Our plate sealer lays a sheet of thin, limp foil, 78 × 128 mm, on a moving table, cuts it there and lifts it off. Design that table. Datum: the sheet's centre, on top of the drawer's tray; y runs back, along the sheet.

The foil is paid out from above as the drawer moves forward, so its front end must be held by vacuum, 50 kPa at most, and its sides guided. The hose comes to the right side on an M3 elbow that stands out 6.5 mm. The frame's walls are at x ±51.

Two suction cups, 30 mm across and 5 mm along the sheet, then press on its ends at y ±59.5 with 1 to 2 N each. They need flat support.

A fixed blade crosses 11 mm above the tray, and the table passes below it. Neighbours on the tray leave y −72 to +74. Four M3 screws come up through the tray at x ±12, y ±40 and reach 4 mm into the table to hold it. A face at up to 200 °C comes down to 14 mm above the tray for a few seconds. 300 a year.

Foil this limp needs a flat bed, a held front end and guided edges. I saw the table from 10 mm aluminium 6061-T6 bar, mill it and anodise it. It stands the heat that comes briefly near it.

A channel 81 mm wide and 2 mm deep gives the foil 1.5 mm of play on each side. Its lips end 1 mm below the blade. The table is 136 mm long, 4 mm more than the sheet at either end, and both cups land on plain floor.

The vacuum groove lies at y −48, clear of the front cup. It is 67 × 3 mm, so centred foil covers it by 5.5 mm at each end. At full vacuum it holds with about 199 mm² × 0.05 = 10 N.

A 1.5 mm port leads down from it to a cross hole from the right side. The elbow's M3 thread there has 2.5 mm of metal above and below. With the table 84 mm wide, the elbow clears the wall by 2.5 mm.

CAD program (CadQuery, mm):

```python
"""Film table."""

import cadquery as cq

THICK = 10
PITCH = {3: 0.5, 4: 0.7, 5: 0.8, 8: 1, 10: 1}  # M8 and M10 are fine threads
NEST_SCREWS = [(x, y) for x in (-12, 12) for y in (-40, 40)]
TABLE_L = 136
TABLE_W = 84
TABLE_CHANNEL = 81
TABLE_LIP = 2
GROOVE_L, GROOVE_W, GROOVE_DEEP, GROOVE_Y = 64, 3, 0.5, -48  # vacuum holds the film's end on the table
PORT_D = 1.5
PORT_X = 30
PORT_Z = 4
PORT_DEEP = 14

floor = THICK - TABLE_LIP
table = (
    cq.Workplane("XY")
    .rect(TABLE_W, TABLE_L)
    .extrude(THICK)
    .copyWorkplane(cq.Workplane("XY", origin=(0, 0, floor)))
    .rect(TABLE_CHANNEL, TABLE_L)
    .cutBlind(TABLE_LIP)
    .pushPoints([(0, GROOVE_Y)])
    .slot2D(GROOVE_L + GROOVE_W, GROOVE_W)
    .cutBlind(-GROOVE_DEEP)
    .pushPoints([(PORT_X, GROOVE_Y)])
    .hole(PORT_D, floor - PORT_Z)
    .pushPoints(NEST_SCREWS)
    .hole(3)
    .copyWorkplane(cq.Workplane("YZ", origin=(TABLE_W / 2, 0, 0)))
    .pushPoints([(GROOVE_Y, PORT_Z)])
    .cboreHole(3 - PITCH[3], 3, 4, PORT_DEEP)  # vacuum elbow
)

result = table
```
